HO cars couple by dropping a loop behind the other car's hook. We need that loop, 40,000 a year. Measure from its pivot, which is 5.7 mm above the rail.

It hinges in a 1.4 mm hole through a knuckle 6.2 mm wide, with a 1.6 mm slot in the middle. The knuckle is moulded open at the top, and staked shut once the loop's shaft is in. Two wings, at 4.6 to 5.6 mm reach and out to y ±4.1, hold it at rest; their tops slope up at 24 degrees, from 1.34 to 1.78.

The facing hook is 1.4 mm wide and 1.6 high, and stands on a head whose top is at 2.8. With the heads touching, the hook's back is at 6.6. When taut, the buffer gap is the loop's inner reach less 4.4 mm, and must be at least 3 mm. Two loops that meet must ride over each other. A ramp 3 mm above the rail has to lift the loop off the hook. Pull: up to 5 N.

The buffer gap asks for an inner reach of at least 7.4 mm. I take 7.9, which keeps the buffers 3.5 mm apart and leaves 1.3 mm to drop behind the hook.

It is one closed frame in nylon, which is tough in thin sections: a 1.2 mm shaft, two arms 0.8 mm wide just outside the knuckle, and a front bar. The arms rise at 24 degrees to lie on the wings, and the bar's underside is then at 2.8, on the facing head. The bar's nose is a wedge with a 0.1 mm edge, so that one loop climbs over the other.

A tail 4.5 mm long hangs from the shaft at 45 degrees, ending 2 mm above the rail. The ramp raises it 1 mm, which turns the loop by 16 degrees and lifts the bar 2.0 mm, enough for the hook.

The bar is the weak spot: about 63 MPa at 5 N if the arms didn't stiffen its ends. It needs a pull test.

CAD program (CadQuery, mm):

```python
"""Coupler loop. A closed frame of shaft, two arms and a wedge-nosed bar, with the uncoupling tail on the shaft."""

from math import cos, radians, tan
import cadquery as cq

PIVOT_D = 1.2
LOOP_Y = 4.1
LOOP_H = 1.3
LOOP_T = 0.8
LOOP_R = 1.8
LOOP_RISE = 24
LOOP_L, BAR_L, BAR_H, WEDGE_L = 7.9, 1.4, 1, 1
TAIL_L, TAIL_T, TAIL_DROOP = 4.5, 1, 45  # the tail ends 2 mm above the rails, and a ramp 3 mm high frees the hook


def slope(angle):
    return tan(radians(angle))


def arm_foot(reach):
    """The height of a resting loop's underside over its pivot, so far ahead of it."""
    return reach * slope(LOOP_RISE) - LOOP_H / 2 / cos(radians(LOOP_RISE))


def rounded_block(length, width, radius):
    """An upright block with rounded corners, tall enough to span the loop."""
    return cq.Workplane("XY").rect(length, width).extrude(LOOP_L, both=True).edges("|Z").fillet(radius)


foot, nose = arm_foot(LOOP_L), LOOP_L + BAR_L

arm = (
    cq.Workplane("XZ")
    .transformed(rotate=(0, 0, LOOP_RISE))
    .rect(LOOP_L / cos(radians(LOOP_RISE)), LOOP_H, centered=(False, True))
    .extrude(LOOP_Y, both=True)
)
above = cq.Workplane("XZ").moveTo(0, foot + BAR_H).rect(nose, foot, centered=False).extrude(LOOP_Y + 1, both=True)
bar = (
    cq.Workplane("XZ")
    .polyline([
        (LOOP_L, foot),
        (nose - WEDGE_L, foot),
        (nose, foot + BAR_H / 2 - 0.05),
        (nose, foot + BAR_H / 2 + 0.05),
        (nose - WEDGE_L, foot + BAR_H),
        (LOOP_L, foot + BAR_H),
    ])
    .close()
    .extrude(LOOP_Y, both=True)
)
frame = rounded_block(2 * nose, 2 * LOOP_Y, LOOP_R).cut(
    rounded_block(2 * LOOP_L, 2 * (LOOP_Y - LOOP_T), LOOP_R - LOOP_T)
)
shaft = cq.Workplane("XZ").circle(PIVOT_D / 2).extrude(LOOP_Y, both=True)
tail = (
    cq.Workplane("XZ")
    .transformed(rotate=(0, 0, -TAIL_DROOP))
    .center(TAIL_L / 2, 0)
    .slot2D(TAIL_L + TAIL_T, TAIL_T)
    .extrude(TAIL_T / 2, both=True)
)

result = (
    cq.Workplane("XZ")
    .circle(LOOP_H / 2)
    .extrude(LOOP_Y, both=True)
    .union(arm)
    .cut(above)
    .union(bar)
    .intersect(frame)
    .union(shaft)
    .union(tail)
)
```
